This gear turns the axle of a truck's driven wheel, at up to 300 rpm in a greased case. It meshes with an idler of 25 teeth, module 1.5, 20 degrees, at 41.25 mm centres. Distances run outward from the face of the axle bearing's inner ring, 28.6 mm across, against which the gear is clamped. The case's floor is at 2.5 mm, the idler's teeth reach from 3 to 17 mm, and the cover is at 18 mm, with a recess 30 mm across for a 26 mm end washer. The axle is 20 mm in diameter, ends at 18.2 mm, and can shift 0.4 mm endways. Torque is 17 N m steady, 40 N m under the brake and 51 N m at peak, in both directions. Yearly need: 400.

Centre distance and module fix 30 teeth. At peak the tooth force is 51/0.0225 = 2.3 kN. On a 13 mm face that gives about 320 MPa at the root (form factor 0.36), so I hob the teeth in 16MnCr5 and case-harden them.

The teeth run from 4 to 17 mm. They stay within the idler's width and 1.5 mm off the case's floor, more than the axle's end shift. The hub is 18.5 mm long and ends 0.3 mm beyond the axle, so the washer clamps the gear and not the shaft. At 28 mm across, the hub touches only the bearing's inner ring.

The bore is ground 0.02 mm under the journal for a press fit. Two 6 mm keyways stand opposite each other, because one key would see about 136 MPa at peak. Beyond the toothed length their corners leave about 0.85 mm of hub, the gear's thinnest place.

The model, in CadQuery:

```python
"""Wheel gear. z = 0 is the outer face of the teeth, 17 mm out in the brief; z runs inward, to the bearing's ring at z = 17."""

from math import acos, cos, pi, radians, sin, tan
import cadquery as cq

LEAD_IN = 0.5
PRESS = 0.02
MODULE = 1.5
BACKLASH = 0.1
GEAR_X = -68.5
WHEEL_TEETH = 30
FRAME_IN = 37
CASE_FACE = -FRAME_IN
BEARING_BORE = 20
BEARING_W = 14
BEARING_SUNK = 0.5
WHEEL_GEAR_W = 13  # its teeth clear the case's floor when the axle has taken up its end float
JOURNAL_D = BEARING_BORE + 0.01
WASHER_X = -70
AXLE_SHOULDER = CASE_FACE - BEARING_SUNK
GEAR_KEY = (6, 6, 18, 3.5)


def gear_outline(teeth):
    """Involute teeth of 20 degrees, one of them on +x."""
    pitch = MODULE * teeth / 2
    base, tip, root = pitch * cos(radians(20)), pitch + MODULE, pitch - 1.25 * MODULE
    foot = max(base, root + 0.3)
    involute = lambda r: tan(acos(base / r)) - acos(base / r)
    half = lambda r: (pi * MODULE / 2 - BACKLASH) / (2 * pitch) + involute(pitch) - involute(max(r, base))
    at = lambda r, a: (r * cos(a), r * sin(a))
    outline = cq.Workplane("XY").moveTo(*at(root, -half(root)))
    for k in range(teeth):
        a = 2 * pi * k / teeth
        if k > 0:
            outline = outline.lineTo(*at(root, a - half(root)))
        outline = (
            outline.lineTo(*at(foot, a - half(foot)))
            .threePointArc(at(pitch, a - half(pitch)), at(tip, a - half(tip)))
            .lineTo(*at(tip, a + half(tip)))
            .threePointArc(at(pitch, a + half(pitch)), at(foot, a + half(foot)))
            .lineTo(*at(root, a + half(root)))
        )
    return outline.close()


def keyway_top(shaft, key):
    """From the axis to the floor of a hub's keyway, DIN 6885."""
    return shaft / 2 - key[3] + key[1] + 0.3


WHEEL_GEAR_HUB_D, WHEEL_GEAR_BORE, WHEEL_GEAR_Z = 28, JOURNAL_D - PRESS, (WASHER_X - GEAR_X, AXLE_SHOULDER - BEARING_W - GEAR_X)

z0, z1 = WHEEL_GEAR_Z
hub_end = cq.Workplane("XY", origin=(0, 0, z0))
hub = hub_end.circle(WHEEL_GEAR_HUB_D / 2).extrude(z1 - z0)
bore = hub_end.circle(WHEEL_GEAR_BORE / 2).extrude(z1 - z0)
keyways = hub_end.rect(2 * keyway_top(BEARING_BORE, GEAR_KEY), GEAR_KEY[0]).extrude(z1 - z0)

result = (
    gear_outline(WHEEL_TEETH)
    .extrude(WHEEL_GEAR_W)
    .union(hub)
    .cut(bore)
    .faces("<Z or >Z")
    .edges(cq.selectors.RadiusNthSelector(0))
    .chamfer(LEAD_IN)
    .cut(keyways)
)
```
